- Hand lever that shuts a clamp plate on a gel cassette and frees it again.
- Datum: pivot axis, middle of the plate; y to the rear.
- Plate: 96 mm wide, with a 4.8 mm pivot hole in each side, at least 6.5 mm deep. Its rear face is at y 7.8. Stops for the shut lever at y 6.55, 75.5 to 82.5 mm up; latches catch a crossbar behind them.
- Tank: two fixed pads, 9 mm wide at x ±46.5, face at y 15.3 when shut. The push must act 5 mm below the axis. The open lever leans over the tank's rear rim, which is 72 mm up, with its inner edge at y 23.9 when shut.
- Stroke: at least 2.5 mm of plate travel, 120 N at the end, up to 25 N by hand.
- Cassette: 100 mm wide, from y -10.7 to -4.2, lowered from above; the lever should centre it.
- Room: x ±56.
- Wet with buffer. 16,000 a year.

The lever has to straddle the plate, so it is a bridge with two arms, injection moulded in polycarbonate. The arms can spring apart to let round pegs, 4.6 mm thick, enter the plate by 6.5 mm.

Each arm also has an oval peg behind the plate, 13.3 mm behind the axis and 5 mm below it. Over a 22° swing it moves the plate 13.3 x (1 - cos 22°) + 5 x sin 22° = 2.8 mm. Each peg carries 60 N at about 3.2 mm from the arm; on a section modulus of 9.5 mm³ that is 20 MPa.

The tab puts the thumb about 93 mm above the axis. At a friction of 0.3, closing takes 120 x (5 + 5.3) / 93 = 13 N before the latches.

The arms' front fins stand 101.4 mm apart, 0.7 mm clear of the cassette on each side, with bevels that steer it in. Pockets between ribs keep the arms from being solid. Side slides form the arms' outer faces.

The model, in CadQuery:

```python
"""Cam handle."""

from math import atan2, cos, degrees, hypot, radians, sin, tan
import cadquery as cq

RIB_DRAFT = 0.6
PLATE_D = 12
PIVOT_Y = 4.2
PEG_D = 4.6
ARM_X, CHEEK_X, PEG_X = (50.7, 55.5), 48.3, 41.5
FIN_Y, CHEEK_Y, CHEEK_TOP, NECK = (-10.5, -14.5), -2.6, 48, (-7.4, 71.5)
FIN_FOOT, FIN_BEVEL = -3.5, (4.5, 1.5)  # the bevel steers the cassette between the fins: at their foot and at the shoulder
BRIDGE_Y, BRIDGE_Z, BRIDGE_R = (6.6, 11), (79.5, 89), 1.2
TAB_X, TAB_RISE, TAB_R, LOBE = 19, 14, 17, 3
SWING = 22
HEEL_DROP, HEEL_R = 5, 2  # the oval peg's top is the cam: it lifts 2.8, and pushes 5 below the axis
OVAL = (-0.2, -1.2)  # to its foot, which meets the plate when the handle is open; under more force the tank's rim backs the arms
STOP_Z = OVAL[1] - HEEL_DROP
STOP = ((PLATE_D - PIVOT_Y + HEEL_R - STOP_Z * sin(radians(SWING))) / cos(radians(SWING)), STOP_Z)
HEEL = (STOP[0] - OVAL[0], -HEEL_DROP)
PEG_SPLIT = (HEEL_R - HEEL_DROP - PEG_D / 2) / 2  # between the round and the oval peg
ARM_BANDS = [(-20, PEG_SPLIT, CHEEK_X, (HEEL[0] + STOP[0]) / 2), (PEG_SPLIT, CHEEK_TOP, CHEEK_X, 0), (CHEEK_TOP, 130, ARM_X[0], sum(BRIDGE_Y) / 2)]  # z, z, x, y


def lean(angle, height):
    return height * tan(radians(angle))


def arm_outline():
    """The handle's arm from the side: a straight fin in front, a corner behind for the oval peg, a neck up to the bridge."""
    rear, low, high, toe = BRIDGE_Y[1] + 0.3, BRIDGE_Z[0] - 0.3, BRIDGE_Z[1] + 0.3, STOP[1] - HEEL_R - 1.2
    foot, heel = (FIN_Y[0], FIN_FOOT), (HEEL[0] + HEEL_R - 0.2, HEEL[1])
    elbow = heel[0] - lean(25, 17 - heel[1]), 17
    return [  # corner, radius
        (foot, 0), ((FIN_Y[1], high), 15), ((rear, high), 0), ((rear, low), 1.8), ((NECK[0], low), 5), (NECK, 20),
        (elbow, 10), (heel, HEEL_R), ((heel[0] - lean(10, heel[1] - toe), toe), 2), ((0, foot[1]), 6),
    ]


def drafted_arm():
    """The arm's outline, drafted from the cheek outwards: flat sides, with a cone at each round corner."""
    height, axis = ARM_X[1] - CHEEK_X, cq.Vector(1, 0, 0)
    corners = arm_outline()
    points = [cq.Vector(CHEEK_X, *point) for point, _ in corners]
    ways = [(b - a).normalized() for a, b in zip(points, points[1:] + points[:1])]
    faces, rims = [], ([], [])
    for point, (_, radius), before, after in zip(points, corners, ways[-1:] + ways[:-1], ways):
        n1, n2 = before.cross(axis), after.cross(axis)  # into the arm
        mitre = (n1 + n2) * (1 / (1 + n1.dot(n2)))
        bend = radius if before.cross(after).x < 0 else -radius
        center = point + mitre * bend
        for rim, rise in zip(rims, (0, height)):
            inset = lean(RIB_DRAFT, rise) - bend
            normals = (n1, (n1 + n2).normalized(), n2) if radius else (mitre,)
            rim.append([center + axis * rise + n * inset for n in normals])
        if radius:
            profile = cq.Wire.makePolygon([rims[0][-1][0], rims[1][-1][0], center + axis * height, center], close=True)
            sector = cq.Solid.revolve(profile, [], degrees(before.getAngle(after)), center, center + before.cross(after))
            faces += [face for face in sector.Faces() if face.geomType() == "CONE"]

    inner, outer = rims
    for i in range(len(corners)):
        side = [inner[i - 1][-1], inner[i][0], outer[i][0], outer[i - 1][-1]]
        faces.append(cq.Face.makeFromWires(cq.Wire.makePolygon(side, close=True)))
    for rim in rims:
        edges = []
        for i, corner in enumerate(rim):
            edges.append(cq.Edge.makeLine(rim[i - 1][-1], corner[0]))
            if len(corner) == 3:
                edges.append(cq.Edge.makeThreePointArc(*corner))
        faces.append(cq.Face.makeFromWires(cq.Wire.assembleEdges(edges)))
    return cq.Workplane(obj=cq.Solid.makeSolid(cq.Shell.makeShell(faces)))


def between_arms():
    """Half the room between the arms, drafted both ways from each band's crest. The bevelled fins centre the cassette."""
    bevels = [
        cq.Wire.makePolygon([cq.Vector(ARM_X[0] + dx, y + dy, z) for dx, dy in ((-1, -1), (size + 1, -1), (-1, size + 1))], close=True)
        for y, z, size in zip(FIN_Y, (FIN_FOOT - 0.5, BRIDGE_Z[1]), FIN_BEVEL)
    ]
    part = cq.Workplane(obj=cq.Solid.makeLoft(bevels, True))
    for low, high, x, crest in ARM_BANDS:
        fin = max(ARM_X[0], x + 0.2)
        band = (
            cq.Workplane("XY", origin=(0, 0, low))
            .polyline([(0, -40), (fin + lean(RIB_DRAFT, 40), -40), (fin, CHEEK_Y), (x + lean(RIB_DRAFT, crest - CHEEK_Y), CHEEK_Y + 0.1),
                       (x, crest), (x + lean(RIB_DRAFT, 45 - crest), 45), (0, 45)])
            .close()
            .extrude(high - low)
        )
        part = part.union(band)
    return part


def make_cam_handle():
    (inner, outer), (front, rear), (low, high) = ARM_X, BRIDGE_Y, BRIDGE_Z
    arm = drafted_arm().faces(">X").edges("<Y").fillet(1.4)  # up the front and over the shoulder
    arm = arm.cut(between_arms())
    pockets = (  # pockets between the ribs
        cq.Workplane("YZ", origin=(outer, 0, 0))
        .polyline([(-2, -1), (11, -6.2), (12, -4), (3.2, 15), (-2, 15)]).close()
        .polyline([(-5, 17), (2.6, 17), (-1.2, 34), (-5, 34)]).close()
        .polyline([(-7, 36), (-1.6, 36), (-5.7, 54), (-7, 54)]).close()
        .extrude(-2.8)
    )
    arm = arm.cut(pockets)
    dy, dz = HEEL[0] - STOP[0], HEEL[1] - STOP[1]
    round_peg = (
        cq.Workplane("YZ", origin=(PEG_X, 0, 0))
        .circle(PEG_D / 2)
        .extrude(inner - PEG_X)
        .faces("<X").edges().chamfer(0.6)  # lead-in of the round peg
    )
    oval_peg = (
        cq.Workplane("YZ", origin=(PEG_X, (HEEL[0] + STOP[0]) / 2, (HEEL[1] + STOP[1]) / 2))
        .slot2D(hypot(dy, dz) + 2 * HEEL_R, 2 * HEEL_R, degrees(atan2(dz, dy)))
        .extrude(inner - PEG_X)
    )
    arm = arm.union(round_peg).union(oval_peg)

    ends = inner + 1
    handle = (
        cq.Workplane("XZ", origin=(0, rear, 0))
        .polyline([(-ends, high), (-TAB_X, high), (0, high + TAB_RISE), (TAB_X, high), (ends, high),
                   (ends, low), (TAB_X, low), (0, low - LOBE), (-TAB_X, low), (-ends, low)])
        .close()
        .extrude(rear - front)
    )
    for bottom, top, radius in ((high, high + TAB_RISE, TAB_R), (low - LOBE, low, 2 * TAB_R)):
        bends = cq.selectors.BoxSelector((-TAB_X - 1, front, bottom - 1), (TAB_X + 1, rear, top + 1))
        handle = handle.edges("|Y").edges(bends).fillet(radius)
    handle = handle.edges("not (|Y or |Z)").fillet(BRIDGE_R)
    dish = cq.Solid.makeTorus(26, 10, cq.Vector(0, front + 1.2 - 36, high - 1), cq.Vector(0, 0, 1))
    handle = handle.cut(cq.Workplane(obj=dish))  # thumb dish
    return handle.union(arm).union(arm.mirror("YZ"))


result = make_cam_handle()
```
